The rear end of a camera yoke's roll axis turns on this pin, which also drives the angle sensor behind it. Measured back from the face of an aluminium hub with a 6.00 mm bore and room for 6 mm of depth, the bearing's 6 mm inner ring lies from 3.9 to 8.9 mm and is 8.2 mm across its rim; a 6 mm coupling begins at 9.5 mm, has its M3 set screw at 12.5 mm, and the sensor's own shaft starts at 16.5 mm. A hard landing presses about 200 N across the bearing, the roll is ±35°, and 60 are needed a year for outdoor use.

One pin has to be held in the hub, space the bearing and turn the sensor, so three diameters follow each other on one turned piece. Stainless 303 turns easily and does not rust under the bearing.

The seat is 6.03 mm across and 6 mm long, a press fit in the 6.00 mm bore. An 8 mm collar, 3.9 mm thick, stops it at the hub's face and sets the bearing's place. It is smaller than the inner ring's rim, so it never rubs the part that stands still.

The journal is 5.98 mm, so the bearing slides on. At the hub's face the landing load bends it with 200 N × 6.4 mm / 21 mm³ = 61 MPa, well within the steel.

It ends at 16 mm, 0.5 mm short of the sensor's shaft. The last 6 mm has a milled flat for the set screw, so the sensor's angle cannot slip.

CAD program (OpenSCAD, mm):

```openscad
// Rear trunnion.

$fn = 96;

PLATE = 2;
SLIP = 0.02;
PRESS = 0.03;
LEAD_IN = 0.3;
CLAMP_H = 15.5;
AXLE_D = 6;
AXLE_FLAT = 2.5;
COLLAR_D = 8;
F686 = [13, 5, 15, 1.1];  // outside, width, flange and its thickness
ROLL_SHIM = 2;
ROLL_GAP = CLAMP_H + ROLL_SHIM;  // middle to the inside of a roll plate
ROLL_HUB = [50, 29, 30];
TRUNNION_SEAT = 6;
TRUNNION_L = 16;
TRUNNION_COLLAR = ROLL_GAP + PLATE - F686[3] - ROLL_HUB[1] / 2;
TRUNNION_FLATS = [[TRUNNION_L - 6, TRUNNION_L]];
eps = 0.01;

// Journal, collar and press seat along Z, from the hub's face.
module trunnion_profile(length, collar) {
    seat = (AXLE_D + PRESS) / 2;
    journal = (AXLE_D - SLIP) / 2;
    polygon([
        [0, length],
        [journal - LEAD_IN, length],
        [journal, length - LEAD_IN],
        [journal, collar],
        [COLLAR_D / 2, collar],
        [COLLAR_D / 2, 0],
        [seat, 0],
        [seat, LEAD_IN - TRUNNION_SEAT],
        [seat - LEAD_IN, -TRUNNION_SEAT],
        [0, -TRUNNION_SEAT]
    ]);
}

// Set-screw flats on the +X side.
module flats(spans) {
    for (span = spans)
        translate([AXLE_FLAT, -AXLE_D / 2, span[0]])
            cube([2, AXLE_D, span[1] - span[0] + eps]);
}

difference() {
    rotate_extrude()
        trunnion_profile(TRUNNION_L, TRUNNION_COLLAR);
    flats(TRUNNION_FLATS);
}
```
